At each powered coupling of a modular arm, a disc carries the neighbouring cell and turns with it. Take the cell's outer face as zero and count inward. The disc fits the 80 mm bore of a crossed roller bearing, 8 mm wide, that starts at 3 mm; before it, the surround leaves a 90.5 mm opening. A flat clamp ring with a 66 mm bore holds the bearing's inner ring, using twelve M3 screws on a 74 mm circle. A 24.95 mm shaft turns freely in the middle, and an axial needle bearing of 25 x 42 x 4 mm presses on the disc between 10 and 14 mm. A gear turns beyond 14 mm.

The neighbour's flat face must rest 1 mm outside zero. Springs pull it on with 5.85 kN, and it must stay seated under about 125 N m of bending. Eighteen are needed a year, for use in vacuum.

To keep the neighbour seated, the contact should lie as far out as the opening allows. I use a raised ring between 83 and 89 mm diameter, 1 mm proud. At its mean radius of 43 mm, 5.85 kN holds it shut to 5.85 x 43 / 2 = 126 N m. The ring's 810 mm² then bear 7 MPa, and about twice that on the loaded side.

The disc is turned from 7075-T6. Bearing seat and centre bore are cut in the first chucking, so they run true to each other. The seat is 7.93 mm long for an 8 mm ring, so the clamp grips the bearing before it meets the disc. A 65.8 mm pilot centres the clamp.

A 43 mm recess takes the needle bearing, with 10 mm of metal beneath it for the spring force. Twelve 12 mm holes between hub and rim remove about 50 g.

The part in FreeCAD (millimetres):

```python
"""Turntable."""

import math

import FreeCAD as App
import Part
from FreeCAD import Vector

DOCK_GAP = 1  # docked cells turn on each other, also when their plates flex under load
LEAD_IN = 0.5
DOCK_LIFT = 2
DOCK_BOSS = 12  # the foot of the wheel's hub
DOCK_SEAT = 25  # the bore of the wheel's hub
SLIM_BORE = 80
SLIM_W = 8
SLIM_AT = 3
SLIM_SHOULDER = 83.5
NIP = 0.07
DRIVE_H = DOCK_LIFT + DOCK_BOSS
FLANGE_PLAY = 0.1
CLAMP_CIRCLE = 37
CLAMP_BORE = 66
RING_SCREWS = 12
CLAMP_SCREWS = [(CLAMP_CIRCLE * math.cos(a), CLAMP_CIRCLE * math.sin(a)) for a in (math.tau * (k + 0.5) / RING_SCREWS for k in range(RING_SCREWS))]
SEAT_RING = (41.5, 44.5)
TABLE_HOLE = 12
TABLE_HOLES_AT = 29.5
TABLE_ROOM = 0.5
AXIAL_D = 42
AXIAL_H = 4
TAP_DEPTH = 6.4
TAP_CORE = {3: (2.5, 1)}  # tap drill, and how much deeper it goes


def turned(*points):
    """A half section (radius, z) revolved about Z."""
    corners = [Vector(r, 0, z) for r, z in points]
    face = Part.Face(Part.makePolygon(corners + corners[:1]))
    return face.revolve(Vector(0, 0, 0), Vector(0, 0, 1), 360)


def tapped(d, depth):
    """A blind tapped hole below z = 0: the thread, then the tap drill and its point."""
    core, more = TAP_CORE[d]
    return turned((0, 0), (d / 2, 0), (d / 2, -depth), (core / 2, -depth), (core / 2, -depth - more), (0, -depth - more - 0.3 * core))


TABLE_HUB, TABLE_RIM, TABLE_TOP = DRIVE_H - AXIAL_H, SLIM_AT + SLIM_W - NIP, DRIVE_H - TABLE_ROOM

bore, (inner, outer), shoulder, seat, hole = DOCK_SEAT / 2, SEAT_RING, SLIM_SHOULDER / 2, SLIM_BORE / 2, tapped(3, TAP_DEPTH)
pilot, room = (CLAMP_BORE - 2 * FLANGE_PLAY) / 2, AXIAL_D / 2 + TABLE_ROOM
table = turned((bore + LEAD_IN, 0), (inner, 0), (inner, -DOCK_GAP), (outer, -DOCK_GAP), (outer, SLIM_AT - TABLE_ROOM), (shoulder, SLIM_AT - TABLE_ROOM), (shoulder, SLIM_AT), (seat, SLIM_AT),
               (seat, TABLE_RIM - LEAD_IN), (seat - LEAD_IN, TABLE_RIM), (pilot, TABLE_RIM), (pilot, TABLE_TOP), (room, TABLE_TOP), (room, TABLE_HUB), (bore, TABLE_HUB), (bore, LEAD_IN))
for k in range(RING_SCREWS):
    a = math.tau * k / RING_SCREWS
    at = Vector(TABLE_HOLES_AT * math.cos(a), TABLE_HOLES_AT * math.sin(a), 0)
    table = table.cut(Part.makeCylinder(TABLE_HOLE / 2, TABLE_TOP, at))
for x, y in CLAMP_SCREWS:
    table = table.cut(hole.translated(Vector(x, y, TABLE_RIM)))

result = table
Part.show(result)
```
